- One of two supports that hold the fixed axle of a hub-motor wheel above a cart's steel floor.
- Datum: the support's face toward the wheel, 38 mm from the wheel's middle, and the floor's upper side.
- Axle: 42.5 mm above the floor, M12 with two flats 10 mm apart, clamped by a nut 18 mm across flats and 10.8 high.
- Floor: two M6 threads, 18 mm outward from the face and 18 mm to each side of the axle. The floor is flat to 28 mm from the face, then curves up to a wall at 30.5 mm.
- Load: half of 350 N upward from the axle, since the cart's floor hangs from it, and up to 6 N m of motor torque, which one support may have to take alone.
- A fitter must be able to reach the floor screws from above with the wheel in place.
- 2,400 a year, for indoor use.

Torque decides the hole. The axle would creep round if only the nut's friction held it, so the hole is a double D, 12.2 mm with flats 10.2 apart. 6 N m on edges some 6.6 mm apart is 0.9 kN, which 3 mm of S355 takes.

An L from laser and press brake gives that hole and the foot in one piece, without tooling. The upright stands across the axle, so weight and fore-and-aft knocks load it in its own plane. It is 56 mm wide at the foot and narrows above half the axle's height to a rounded top, 16 mm above the axle, which still backs the whole nut.

The foot is 28 mm long and ends where the floor begins to curve. Its 6.6 mm holes lie 18 mm to each side. The nut's corners reach only 10.4 mm, so a key passes straight down to both M6 screws.

The floor hangs from the axle, so the weight pulls the upright up and bends the foot. 175 N at 16.5 mm from the screws is 2.9 N m, or 45 MPa in the 43 mm of steel that the holes leave; S355 yields at 355. The foot's end pries 10 mm beyond the screws, which then hold 0.46 kN between them, little for two M6.

The model, in build123d:

```python
"""Wheel bracket. Its face toward the wheel lies at x = 0. The double-D hole takes the motor's torque."""

from build123d import *

SKIRT_Z = 30
FLOOR_T = 2.5
BRACKET_T = 3
BOTH = (-1, 1)  # left and right, or front and rear
CLEAR = {3: 3.4, 4: 4.5, 5: 5.5, 6: 6.6}  # clearance holes by thread
FLOOR_Z = SKIRT_Z + FLOOR_T
WHEEL_D = 150
AXLE_Z = WHEEL_D / 2
AXLE_THREAD = 12
AXLE_FLATS = 10
FORK_W, FORK_FOOT, FORK_TOP_R, FORK_HOLE_X, FORK_HOLE_Y = 56, 28, 16, 18, 18


def outline(*corners):
    """A sketch through (x, y) or (x, y, radius)."""
    with BuildSketch() as sketch:
        Polygon(*[c[:2] for c in corners], align=None)
        for x, y, radius in (c for c in corners if len(c) == 3):
            fillet(sketch.vertices().sort_by_distance((x, y, 0))[0], radius)
    return sketch.sketch


def folded(t, *path):
    """The section of a sheet that lies to the left of a path of right angles."""
    ways = [(Vector(b) - Vector(a)).normalized() for a, b in zip(path, path[1:])]
    near, far = [], []
    for point, before, after in zip(path, [None, *ways], [*ways, None]):
        other = Vector(point) + sum((Vector(-w.Y, w.X) * t for w in (before, after) if w is not None), Vector())
        radii = [(), ()] if before is None or after is None else [(2 * t,), (t,)] if before.cross(after).Z > 0 else [(t,), (2 * t,)]
        near.append((*point, *radii[0]))
        far.append((other.X, other.Y, *radii[1]))
    return outline(*near, *reversed(far))


def double_d(d, flats):
    with BuildSketch() as sketch:
        Circle(d / 2)
        Rectangle(2 * d, flats, mode=Mode.INTERSECT)
    return sketch.sketch


axle = AXLE_Z - FLOOR_Z
with BuildPart() as bracket:
    with BuildSketch(Plane.XZ):
        add(folded(BRACKET_T, (0, axle + FORK_TOP_R), (0, 0), (FORK_FOOT, 0)))
    extrude(amount=FORK_W / 2, both=True)
    with BuildSketch(Plane.YZ):
        add(outline((-FORK_W / 2, 0), (FORK_W / 2, 0), (FORK_W / 2, axle / 2), (FORK_TOP_R, axle + FORK_TOP_R, 10), (-FORK_TOP_R, axle + FORK_TOP_R, 10), (-FORK_W / 2, axle / 2)))
    extrude(amount=FORK_FOOT, mode=Mode.INTERSECT)
    with BuildSketch(Plane.YZ):
        with Locations((0, axle)):
            add(double_d(AXLE_THREAD + 0.2, AXLE_FLATS + 0.2), rotation=90)
    extrude(amount=BRACKET_T, mode=Mode.SUBTRACT)
    with Locations(*[(FORK_HOLE_X, s * FORK_HOLE_Y, BRACKET_T) for s in BOTH]):
        Hole(CLEAR[6] / 2)

result = bracket.part
```
